Mounting plate for the meters and terminals in the instrument box of a switchgear panel, 300 a year. x is from the panel's middle, y from the frame front, z from the floor.

- Mounting face at y 360; the box is closed behind at y 498, and devices are changed from the front
- Box sides: inner faces at x ±398, with 5 mm holes at y 380, z 1700, 1950 and 2200
- Lips along the box sides, 2 mm thick, rise from the box floor to z 1635 and hang from the lid to z 2265; lid underside at z 2298
- Two meters, 1.9 kg each: M4 at x ±120, z 2270, and at x ±43 and ±197, z 1963
- Two test blocks: M4 at x ±28 and ±212, z 1860
- Terminal rail at z 1690 and wiring duct at z 1775: M4 at x −300, −100 and 300
- Two supply wires climb at x 292.5, z 1860 to 2100, and need tying
- All devices together: about 6.5 kg

Everything on this plate is fitted from the front, since only 136 mm of closed space lies behind it. The sixteen fixing holes are therefore tapped M4 straight into the sheet. At 2 mm that gives nearly three turns of thread, and a meter loads each of its three screws with only 1.9 × 9.81 / 3 ≈ 6 N.

The plate is 2 mm galvanised DX51D, laser-cut and folded. It is 640 mm high, from z 1645 to 2285, because the meters' top screws sit at z 2270, above the lower edge of the lid's side lips. The face is 788 mm wide and passes between those lips. The side flanges that are riveted to the box reach out to x ±398, so they stop at z 2255, 10 mm below the lips.

Top and bottom edges are folded back 20 mm to stiffen the face between the box sides.

Three pairs of 9 × 3 mm slots leave 6 mm bridges for cable ties beside the right-hand meter and its test block, so the supply wires need no separate holders.

The part in OpenSCAD (millimetres):

```openscad
// Instrument plate. The origin is the middle of the mounting face's lower edge, at y 360 and z 1645 in the cabinet.

$fn = 96;

WIDTH = 800;
HEIGHT = 2300;
T = 2;  // sheet; bends have an inside radius of one thickness
BEND = 2 * T;
HALF = WIDTH / 2;
INNER = HALF - T;
FLAT = INNER - BEND;  // where the side flanges of a full-width pan begin
LIP = 35;  // a riveted flange, and its row of holes
LIP_HOLE = 20;
BOARD_Z = [1645, 2285];  // mounting plate
METER_X = 120;
METER_Z = 2115;
TEST_BLOCK_Z = 1860;
TRUNK_Z = 1775;
HAT_Z = 1690;
METER_PITCH = 15;
TIE_SLOT = [9, 3];
TIE_BRIDGE = 6;
RIVET_HOLE = 5;
SCREW_HOLE = 4;
EDGE_LIP = 20;  // flanges along the bottom and the top
BOARD_HEIGHT = BOARD_Z[1] - BOARD_Z[0];

TRUNK_SLOTS = [for (k = [0 : 41]) (k - 41 / 2) * METER_PITCH];
BOARD_RIVETS = [1700, 1950, 2200];
METER_FIXING = [[0, 155], [-77, -152], [77, -152]];
TEST_BLOCK_FIXING = [-92, 92];
RAIL_FIXING = [-300, -100, 300];
TIE_Z = [1860, 1980, 2100];

eps = 0.1;

function bend_arc(r, from, to) =
    [for (k = [0 : 24]) let (a = from + (to - from) * k / 24)
        [-BEND + r * cos(a), BEND + r * sin(a)]];

// The section of a flange: its outer face is at x = 0, and it rises along y.
module folded(height) {
    polygon(concat(
        [[-3 * T, 0]],
        bend_arc(BEND, -90, 0),
        [[0, height], [-T, height]],
        bend_arc(T, 0, -90),
        [[-3 * T, T]]
    ));
}

module pan() {
    translate([-FLAT, 0, BEND])
        cube([2 * FLAT, T, BOARD_HEIGHT - 2 * BEND]);

    // bottom and top flanges
    rotate([0, 90, 0])
        linear_extrude(2 * FLAT, center = true)
            folded(EDGE_LIP);
    translate([0, 0, BOARD_HEIGHT])
        rotate([0, -90, 0])
            linear_extrude(2 * FLAT, center = true)
                folded(EDGE_LIP);
}

module side_flange() {
    translate([INNER, 0, BEND])
        linear_extrude(HEIGHT - LIP - 10 - BOARD_Z[0] - BEND)
            folded(LIP);
}

// A hole through the sheet; z is a height in the cabinet.
module drill(x, z, d = SCREW_HOLE) {
    translate([x, -eps, z - BOARD_Z[0]])
        rotate([-90, 0, 0])
            cylinder(d = d, h = T + 2 * eps);
}

// Two upright slots for a cable tie.
module tie_bridge(x, z) {
    for (side = [-1, 1])
        hull()
            for (end = [-1, 1])
                drill(x + side * (TIE_BRIDGE + TIE_SLOT[1]) / 2,
                      z + end * (TIE_SLOT[0] - TIE_SLOT[1]) / 2,
                      TIE_SLOT[1]);
}

difference() {
    union() {
        pan();
        side_flange();
        mirror([1, 0, 0]) side_flange();
    }

    // rivets through both side flanges
    for (z = BOARD_RIVETS)
        translate([0, LIP_HOLE, z - BOARD_Z[0]])
            rotate([0, 90, 0])
                cylinder(d = RIVET_HOLE, h = WIDTH, center = true);

    // meters and test blocks
    for (x = [-METER_X, METER_X]) {
        for (p = METER_FIXING)
            drill(x + p[0], METER_Z + p[1]);
        for (dx = TEST_BLOCK_FIXING)
            drill(x + dx, TEST_BLOCK_Z);
    }

    // hat rail and trunking
    for (z = [HAT_Z, TRUNK_Z], x = RAIL_FIXING)
        drill(x, z);

    for (z = TIE_Z)
        tie_bridge(TRUNK_SLOTS[40], z);
}
```
